- The gripping surface of one roller. Nine such rollers make up a wheel of 96 mm diameter that should run without bumps.
- Roller axis: 38.5 mm from the axle at its middle, at 45° to it. The next roller is 40° further round.
- It sits on a nylon core: 8 mm thick between two shoulders of 12 mm. The shoulders' inner faces are 37.6 mm apart and their outer faces 41.4 mm.
- The lugs that carry the roller have faces 44.8 mm apart.
- Load: 57 N at one contact point, anywhere along the length; 18 N along the roller.
- Clean, hard indoor floors, which it must not scratch.
- 72,000 a year.

Running without bumps sets the outline. The barrel is 19 mm thick in the middle, so it reaches 38.5 + 9.5 = 48 mm from the axle. It falls along an arc to 14.2 mm at its ends, 40.6 mm apart. Halfway to the next roller, at 20°, the end still reaches 48.0 mm before its edge is rounded by 0.8 mm.

TPE grips without scratching and can be injection moulded straight over the nylon core, which saves gluing 72,000 pieces. It fills the waist between the shoulders, so it cannot slide off lengthways even if the bond weakens. It is about 5.5 mm thick in the middle and at most 1.5 mm over the shoulders.

The mould parts round the middle, where the barrel is thickest, so both halves draw off along the roller. The seam there is a ridge 0.15 mm wide and 0.04 mm high.

CAD program (build123d, mm):

```python
"""Roller tread."""

from build123d import *

ROLLER_D = 19
TREAD_L = 40.6
TREAD_END_D = 14.2
TREAD_EDGE = 0.8
PARTING_W, PARTING_H = 0.3, 0.04  # the mould's seam round the barrel's middle
COLLAR_L = 3
CORE_L = 43.6
SHOULDER_D = 12
CORE_D = 8
SIDES = (1, -1)

end, neck = TREAD_L / 2, CORE_L / 2 - COLLAR_L
inside = [(TREAD_END_D / 2, end), (SHOULDER_D / 2, end), (SHOULDER_D / 2, neck), (CORE_D / 2, neck)]
with BuildPart() as tread:
    with BuildSketch(Plane.XZ) as section:
        with BuildLine():
            ThreePointArc((TREAD_END_D / 2, -end), (ROLLER_D / 2 - PARTING_H, 0), inside[0])
            Polyline(*inside, *[(r, -z) for r, z in inside[::-1]])
        make_face()
        fillet(section.vertices().group_by(Axis.X)[-1], TREAD_EDGE)
        Polygon((ROLLER_D / 2, 0), *[(ROLLER_D / 2 - 2 * PARTING_H, s * PARTING_W / 2) for s in SIDES], align=None)
    revolve(axis=Axis.Z)

result = tread.part
```
